Where a crusher's 45 mm shaft end leaves its rear bearing toward the pulley, the housing has to be closed against wood dust and keep its grease, yet the bearing must stay free to slide, because the shaft's other bearing, 495 mm away, is fixed. Measured from the housing's outer face, which is 148 mm across with three M6 threads on a 128 mm circle, the 110 mm bore is 41.5 mm deep, the bearing fills it from 13 to 40 mm deep and needs 1.5 mm of travel each way, and a lock nut and washer, 74 mm across, turn between the bearing and the face. A 45 x 62 x 8 mm shaft seal is to be used, and a fixed guard tube of 94.4 mm bore surrounds the shaft from 16 mm outside the face; 300 are needed a year.

The cap must close the housing without touching the bearing. Its 109.9 mm spigot is 11.5 mm long and ends 1.5 mm short of the bearing. That is ample for heat: a shaft 50 K warmer than the frame grows by 495 x 0.000012 x 50 = 0.3 mm.

Inside, a hollow 98 mm wide runs through the spigot and 4 mm into the flange. It clears the nut's washer by 12 mm all round and holds grease. The hollow is cast with 2° of draft.

The flange is 146 mm across and 12 mm thick. That is too thin for the seal behind the hollow, so a boss of 80 mm adds 8 mm. The seal is pressed in from the inside against a 3 mm wall, whose 50 mm opening clears the shaft by 2.5 mm. The boss reaches 4 mm into the guard tube, with 7 mm of room round it.

Grey iron suits this round, hollow shape under little load. Both sides are turned, the seal's seat is bored, and the three 6.6 mm holes are drilled in a jig.

The part in build123d (millimetres):

```python
"""Through cap. Its spigot leaves the rear bearing free to float."""

from math import copysign, radians, tan
from build123d import *

UP = (Align.CENTER, Align.CENTER, Align.MIN)
DOWN = (Align.CENTER, Align.CENTER, Align.MAX)
EDGE = 1  # chamfer on turned edges
LEAD_IN, LEAD_IN_L = 0.7, 2  # where a seal or a bearing enters
HOLLOW_DRAFT = 2  # in the hollows of castings
CLEARANCE = {4: 4.5, 5: 5.5, 6: 6.6, 8: 9, 10: 11, 16: 17.5, 20: 22}  # ISO 273 holes
SPIGOT_PLAY = 0.1
BEARING_D = 110
BEARING_W = 27
SEAT_DEPTH = 41.5
BEARING_FLOAT = 1.5
ABUTMENT_D = 98
CAP_D, CAP_T, CAP_CHAMFER, CAP_PCD, CAP_SCREW_ANGLE = 146, 12, 2, 128, 77
CAP_SCREWS = PolarLocations(CAP_PCD / 2, 3, CAP_SCREW_ANGLE).locations
CAP_HOLE = CLEARANCE[6]
CAP_RECESS = 4
CAP_RECESS_R = 4
CAP_BOSS_D = 80
CAP_BOSS_H = 8
THROUGH_SPIGOT_L = SEAT_DEPTH - BEARING_W - 2 * BEARING_FLOAT
CAP_SEAL_D = 62
SEAL_WALL = 3
CAP_EYE_D = 50


def turned(outline):
    """A round body from its half section: radius, z and, where a corner is rounded."""
    with BuildPart() as part:
        with BuildSketch(Plane.XZ) as half:
            Polygon(*[corner[:2] for corner in outline], align=None)
            for r, z, radius in [corner for corner in outline if len(corner) > 2]:
                fillet(half.vertices().sort_by_distance((r, z, 0))[0], radius)
        revolve(axis=Axis.Z)
    return part.part


def bore_seat(d, mouth, floor):
    """The outline of a seat with its lead-in."""
    return [(d / 2 + LEAD_IN, mouth), (d / 2, mouth + copysign(LEAD_IN_L, floor - mouth)), (d / 2, floor)]


def cap_hollow(spigot):
    """The cast hollow for the lock nut and the grease."""
    flank = tan(radians(HOLLOW_DRAFT))
    return turned([(0, -2 * spigot), (ABUTMENT_D / 2 + spigot * flank, -2 * spigot), (ABUTMENT_D / 2 - (spigot + CAP_RECESS) * flank, CAP_RECESS, CAP_RECESS_R), (0, CAP_RECESS)])


def bearing_cap(spigot):
    with BuildPart() as cap:
        Cylinder(CAP_D / 2, CAP_T, align=UP)
        chamfer(cap.edges().group_by(Axis.Z)[-1], CAP_CHAMFER)
        Cylinder((BEARING_D - SPIGOT_PLAY) / 2, spigot, align=DOWN)
        chamfer(cap.edges().group_by(Axis.Z)[0], EDGE)
        add(cap_hollow(spigot), mode=Mode.SUBTRACT)
        with Locations(*CAP_SCREWS):
            Hole(CAP_HOLE / 2)
    return cap.part


def cap_bore():
    """The H8 seat of the seal, open to the spigot's side."""
    top, eye = CAP_T + CAP_BOSS_H, CAP_EYE_D / 2
    return [*bore_seat(CAP_SEAL_D, CAP_RECESS, top - SEAL_WALL), (eye, top - SEAL_WALL), (eye, top)]


with BuildPart() as cap:
    add(bearing_cap(THROUGH_SPIGOT_L))
    with Locations((0, 0, CAP_T)):
        Cylinder(CAP_BOSS_D / 2, CAP_BOSS_H, align=UP)
    chamfer(cap.edges().group_by(Axis.Z)[-1], EDGE)
    add(turned([(0, CAP_RECESS), *cap_bore(), (0, CAP_T + CAP_BOSS_H)]), mode=Mode.SUBTRACT)

result = cap.part
```
